Needed: the axle of a robot's unpowered support wheel, 300 a year.

Measure along the axle from the wheel's middle. Two pillow blocks with 10 mm bore stand at ±32 mm. Their inner rings reach from 27.5 to 42.5 mm, and each has an M3 set screw at 40.3. The wheel's hub is 42 mm long, also with a 10 mm bore, and has an M4 set screw 16.5 mm to one side. All three screws point the same way.

The wheel carries up to 280 N and turns with the axle. Technicians must be able to pull the axle out after years of use in dry rooms.

Wheel and inner rings turn together, so a plain round bar will do, without shoulders. It is 9.98 mm thick, to slide through the 10 mm bores, and 85 mm long, to end flush with both rings.

Set screws raise burrs that can jam a shaft in its bore. One flat, 4.3 mm from the axis along the full length, takes all three screws and keeps the burrs below the round surface.

With the load taken at mid-span, the moment is 280 × 64 / 4 = 4,480 N mm. The flatted section has about 90 mm³, so the stress is 50 N/mm².

Stainless 303 turns well and needs no coating that would upset the fit. The bar is turned against the tailstock, parted off and faced; then the flat is milled. Both ends have 0.8 mm chamfers.

The model, in build123d:

```python
"""Omni shaft."""

from build123d import *

OMNI_SHAFT, OMNI_SHAFT_L, OMNI_FLAT = 10, 85, 4.3  # KP000 bore; the flat is given from the axis
CUT = Mode.SUBTRACT


def turned(*corners):
    """A body of revolution about z through (radius, z) corners; a third number chamfers that corner."""
    with BuildPart() as body:
        with BuildSketch(Plane.XZ) as section:
            Polygon(*[c[:2] for c in corners], align=None)
            for r, z, size in (c for c in corners if len(c) > 2):
                chamfer(section.vertices().sort_by_distance((r, z, 0))[0], size)
        revolve(axis=Axis.Z)
    return body.part


half, radius = OMNI_SHAFT_L / 2, OMNI_SHAFT / 2 - 0.01
with BuildPart() as shaft:
    add(turned((0, -half), (radius, -half, 0.8), (radius, half, 0.8), (0, half)))
    with Locations((OMNI_FLAT, 0, 0)):  # all three set screws bear on it
        Box(radius, OMNI_SHAFT, OMNI_SHAFT_L, align=(Align.MIN, Align.CENTER, Align.CENTER), mode=CUT)

result = shaft.part
```
